A robot joint's input shaft is hollow and spins at up to 1,627 rpm. The joint's cables pass through it and must never touch it. This tube, which turns slowly with the output, protects them. Heights run from its lower end.
- The lower end is pressed 12 mm deep into a 35 mm hole and held only there.
- From 56 to 134 mm it stands inside the spinning shaft's 40 mm bore.
- A lip seal 35 x 47 x 7, carried by the shaft, runs on the tube at 134 to 141 mm. It goes on from above and keeps the grease in. The speed between them reaches 1,577 rpm.
- The shaft ends at 142 mm; there the cables leave and may bend aside. Free height above the shaft is 24 mm.
- The bundle is 28 mm thick.
- 2,000 a year.

Bundle and shaft leave a ring from 28 to 40 mm. A drawn tube of 36 mm outside and 31 inside fits it, with 2 mm free to the spinning bore and a 2.5 mm wall, stiff enough to be held at one end. C45 is chosen because the seal's track can be induction-hardened: the lip runs at 35 mm x 3.14 x 1,577 rpm, or 2.9 m/s.

Only the ends are machined. The lower one is turned to 35.05 mm, which gives 0.05 mm of grip in its hole. The upper one is turned to 35 mm for the seal and ground. Its last 2 mm taper by 0.7 mm a side, to 33.6 mm. That is not enough to open the lip safely: a seal for a 35 mm shaft needs a lead-in from about 32 mm, so the bare end is 1.6 mm too large and can cut the lip. A taper down to 32 mm would leave only 0.5 mm of wall at the mouth. The seal therefore goes on over a smooth fitting sleeve that covers the tube's end and widens from under 32 mm to just over 35 mm; the sleeve is then drawn off upward.

The tube is 145 mm long and stands 3 mm above the shaft. Cables that bend aside therefore lie on the slow tube, whose mouth is rounded to 1 mm on the inside. The outer edge of the mouth would chafe them if it were left sharp, so it is rounded to 0.3 mm. That takes 0.2 mm of the flat left beside the inner rounding, which is 0.3 mm wide.

The part in build123d (millimetres):

```python
"""Cable tube, drawn from its lower end up.

HUB_TOP, RECESS_H, TUBE_FLANGE_Z and TUBE_Z are heights from the joint's output face, 14 mm below that end.
The hub is the upper end of the spinning shaft.
"""

from math import hypot
from build123d import *

EDGE = 0.5  # lead-in and broken edge
TUBE_GRIP = 0.05
MOUTH_R, MOUTH_RIM_R = 1, 0.3  # where the cables leave the tube: inner and outer edge
TUBE_END_D = 35
TUBE_LEAD = 0.7  # too little to open the seal's lip: the seal goes on over a fitting sleeve
TUBE_LEAD_L = 2
HUB_TOP = 156
RECESS_H = 16
TUBE_D, TUBE_BORE_D, TUBE_END_L = 36, 31, 13
TUBE_PROUD = 3  # the mouth keeps the cables off the spinning hub
TUBE_FLANGE_T = 4
TUBE_FLANGE_Z = RECESS_H - TUBE_FLANGE_T
TUBE_STOP = 2
TUBE_Z = TUBE_FLANGE_Z + TUBE_STOP
TUBE_L = HUB_TOP + TUBE_PROUD - TUBE_Z


class Radius(float):
    """Marks a corner as rounded; a plain number there is a chamfer."""


TUBE_OUTSIDE = [
    (TUBE_END_D + TUBE_GRIP, 0, EDGE), (TUBE_END_D + TUBE_GRIP, TUBE_END_L), (TUBE_D, TUBE_END_L + EDGE),
    (TUBE_D, TUBE_L - TUBE_END_L - EDGE), (TUBE_END_D, TUBE_L - TUBE_END_L),
    (TUBE_END_D, TUBE_L - TUBE_LEAD_L), (TUBE_END_D - 2 * TUBE_LEAD, TUBE_L, Radius(MOUTH_RIM_R))]
TUBE_INSIDE = [(TUBE_BORE_D, 0, EDGE), (TUBE_BORE_D, TUBE_L, Radius(MOUTH_R))]


def chamfered(corners):
    """The points of a closed outline with its chamfers laid in; rounded corners keep their radius."""
    points = []
    for k, (d, z, *edge) in enumerate(corners):
        if not edge or isinstance(edge[0], Radius):
            points.append((d, z, *edge))
            continue
        for to_d, to_z, *_ in (corners[k - 1], corners[(k + 1) % len(corners)]):
            share = edge[0] / hypot((to_d - d) / 2, to_z - z)
            points.append((d + (to_d - d) * share, z + (to_z - z) * share))
    return points


def half_section(outside, inside=None):
    """The half section of a turned piece, in the XZ plane; solid if it has no inside."""
    inside = inside or [(0, outside[0][1]), (0, outside[-1][1])]
    points = chamfered(outside + inside[::-1])
    face = Face(Wire.make_polygon([(d / 2, 0, z) for d, z, *_ in points]))
    for d, z, radius in (point for point in points if len(point) == 3):
        face = face.fillet_2d(radius, [face.vertices().sort_by_distance((d / 2, 0, z))[0]])
    return face


with BuildPart() as tube:
    revolve(half_section(TUBE_OUTSIDE, TUBE_INSIDE), Axis.Z)

result = tube.part
```
